Small contacts at the front ends of a drive tray's rails join the tray to the steel bay walls for shielding. Each tray has four, so 1,200,000 a year are needed.

Datum: the rail's outer face, and the front housing's rear face (distance back). In mm:
- The rail has a pocket 3.2 high, from 7.3 to 11.5 back, with one 1.6 mm peg at 8.7, 0.45 high before staking. Its floor is flat and 0.38 deep from 7.3 to 10.3, then slopes up to the rail's face.
- In front of the pocket, a window 3.6 high is open from 0 to 7.3.
- The bay wall stands 0.3 outside the rail; with side play it can come right up to it.
- The tray slides in backward and out forward. The contact must ride over the wall's edge both ways.
- The root must not stand proud of the rail.

The wall may be anywhere from touching the rail to 0.6 mm off, so the contact needs a crown that stands further out than that. It stands 0.76 mm out when free.

From the flat root the strip dips inward, then rises at about 25° to the crown, 2.9 mm back. That slope leads it over the wall's edge as the tray goes in. In front of the crown it falls again and ends under the rail's face, so it cannot hook on the way out.

I use stainless spring steel 301, 0.1 mm thick and 3.1 mm wide, from a progressive die. The estimated stress is 680 MPa with the wall 0.3 mm off. Pressed fully flush, the clip takes a slight set, which I accept. One 1.65 mm hole locates it on the peg.

The part in FreeCAD (millimetres):

```python
"""Earth clip."""

import math

import FreeCAD as App
import Part
from FreeCAD import Vector

SHEET = 0.76
SINK = SHEET / 2
CLIP_T = 0.1
CLIP_W = 3.1
HARD_R = 4
CLIP_LINE = [(CLIP_T / 2 - SINK, 10.3), (CLIP_T / 2 - SINK, 7), (-0.7, 6), (0.75, 2.9), (-0.2, 0.4)]
PEG_HOLE = 1.65
CLIP_PEG = 8.7


def strip(line, thickness, width, radius):
    """A strip that is bent along this middle line."""
    points = [Vector(x, y, -width / 2) for x, y in line]
    directions = [(b - a).normalize() for a, b in zip(points, points[1:])]
    middle_r = radius + thickness / 2

    # points of the middle line, each with its direction: the ends, and three on every bend
    path = [(points[0], directions[0])]
    for corner, u, v in zip(points[1:], directions, directions[1:]):
        half = u.getAngle(v) / 2
        setback = middle_r * math.tan(half)
        inward = (v - u).normalize()
        path += [
            (corner - u * setback, u),
            (corner + inward * (middle_r / math.cos(half) - middle_r), (u + v).normalize()),
            (corner + v * setback, v),
        ]
    path.append((points[-1], directions[-1]))

    # down one side, across the end, and back up the other side
    left = [p + Vector(-d.y, d.x, 0) * (thickness / 2) for p, d in path]
    right = [p - Vector(-d.y, d.x, 0) * (thickness / 2) for p, d in reversed(path)]
    edges = []
    for side, other in ((left, right), (right, left)):
        for i in range(0, len(side) - 2, 3):
            edges.append(Part.makeLine(side[i], side[i + 1]))
            edges.append(Part.Arc(side[i + 1], side[i + 2], side[i + 3]).toShape())
        edges.append(Part.makeLine(side[-2], side[-1]))
        edges.append(Part.makeLine(side[-1], other[0]))

    return Part.Face(Part.Wire(edges)).extrude(Vector(0, 0, width))


pegs = [CLIP_PEG]

holes = [Part.makeCylinder(PEG_HOLE / 2, SHEET, Vector(0, y, 0), Vector(-1, 0, 0)) for y in pegs]

result = strip(CLIP_LINE, CLIP_T, CLIP_W, HARD_R * CLIP_T).cut(holes)
Part.show(result)
```
